- Closes one slot of a 380 V motor stator, so that no wire can slip out through the slot's mouth or touch the steel there.
- Datum: the motor's axis. The slot's mouth is 3 mm wide; behind it, at radius 50 mm, the slot is 5.9 mm wide and widens by 0.21 mm for each mm outward.
- The slot is lined with 0.25 mm paper, whose edges end at radius 50 mm.
- The core is 168 mm long; the liner stands out 4 mm at each end.
- Pushed in lengthwise together with the coils, then varnished.
- Class F, 155 °C.
- 30 in a motor, 90,000 a year.

A flat strip would leave a seam along each edge of the liner, where a wire could find the steel. This wedge is a channel. Its back lies under the tooth tips at radius 50 mm, and its two legs run 4 mm outward inside the liner, so the papers overlap all along the slot.

Aramid paper stands 155 °C and keeps its fold. At 0.35 mm it is thicker than the liner, because it has to bridge the 3 mm mouth and slide in without buckling. Blanks are cut on a steel-rule die and bent hot over a form, a cheap tool that keeps up with 90,000 a year.

The back is 5.4 mm wide and the legs spread to 6.2 mm, following the slot's sides. The inner bend radius is 0.5 mm. At 176 mm the wedge ends level with the liner.

The part in OpenSCAD (millimetres):

```openscad
// Slot wedge.

$fn = 96;

CORE_LONG = 168;
SLOTS = 30;
SLOT_R = [50, 67.5];
TOOTH = 4.6;
LINER = 0.25;
LINER_CUFF = 4;
// a channel over the coil, whose legs lie inside the liner
WEDGE = 0.35;
WEDGE_LAP = 4;
WEDGE_BEND = 0.5;
SLOT_SPLAY = 180 / SLOTS;

// Half the width of a stator slot between parallel teeth.
function slot_half(radius, inset = 0) =
    radius * tan(SLOT_SPLAY) - (TOOTH / 2 + inset) / cos(SLOT_SPLAY);

// The wedge's outside, or a face that far inside it, with the bends under the teeth's tips.
// The legs run on past their ends, to be cut to length.
module wedge_outline(inset) {
    back = SLOT_R[0] + inset;
    end = SLOT_R[0] + 2 * WEDGE_LAP;
    bend = WEDGE_BEND + WEDGE - inset;
    back_half = slot_half(back, LINER + inset);
    end_half = slot_half(end, LINER + inset);

    offset(r = bend)
        offset(delta = -bend)
            polygon([
                [-back_half, back],
                [back_half, back],
                [end_half, end],
                [-end_half, end]
            ]);
}

module wedge() {
    wide = 2 * slot_half(SLOT_R[1]);

    translate([0, 0, -LINER_CUFF])
        linear_extrude(height = CORE_LONG + 2 * LINER_CUFF)
            difference() {
                wedge_outline(0);
                wedge_outline(WEDGE);
                // the ends of the legs
                translate([-wide / 2, SLOT_R[0] + WEDGE_LAP])
                    square([wide, 2 * WEDGE_LAP]);
            }
}

wedge();
```
